- Job: keep the solder pads and tracks of a circuit board from touching the steel end cap of a 12 V motor.
- Datum: motor axis, end cap's face.
- Motor: can 34 mm across, flat end cap 28 mm across. A bearing nose 6.4 mm across stands 1.8 mm out of it.
- Two solder tabs, 0.4 × 1.8 mm, stand 3 mm out of the cap at 11.5 mm either side of the axis.
- Board: 1.2 mm thick, rounded to 28 mm across over the motor. It is soldered to the tabs on its far side, so it traps this part against the cap.
- The tabs get soldering heat for a few seconds.
- 600,000 a year, laid in by hand.

Whatever lies here must insulate, stand brief soldering heat and take little of the tabs' length. Fish paper, a tough insulating card, does all three: it chars slowly where a thin thermoplastic film would melt back from the tab.

At 0.5 mm thick it leaves 3 − 0.5 − 1.2 = 1.3 mm of tab beyond the board for the joint. It is 32 mm across, so it reaches 2 mm past the board's round edge and still lies within the can.

The middle hole is 7 mm and clears the nose by 0.3 mm all round. The tab holes are plain 3 mm circles: they clear the 1.8 mm tabs, and round punches are simple to make. The disc is symmetrical, so it goes on either face up. Outline and holes are cut in one stroke of a steel-rule die. Board and motor hold it, so it needs no adhesive.

The model, in CadQuery:

```python
"""Insulating disc. Keeps the board's pads, tracks and vias off the motor's end cap"""

import cadquery as cq

TAB_R = 11.5
INSULATOR_D, INSULATOR_THICK, INSULATOR_HOLE = 32, 0.5, 3  # between the motor's steel end cap and the board
BOARD_HOLE = 7
TABS = [(TAB_R, 0), (-TAB_R, 0)]

result = (
    cq.Workplane("XY")
    .circle(INSULATOR_D / 2)
    .circle(BOARD_HOLE / 2)
    .pushPoints(TABS)
    .circle(INSULATOR_HOLE / 2)
    .extrude(INSULATOR_THICK)
)
```
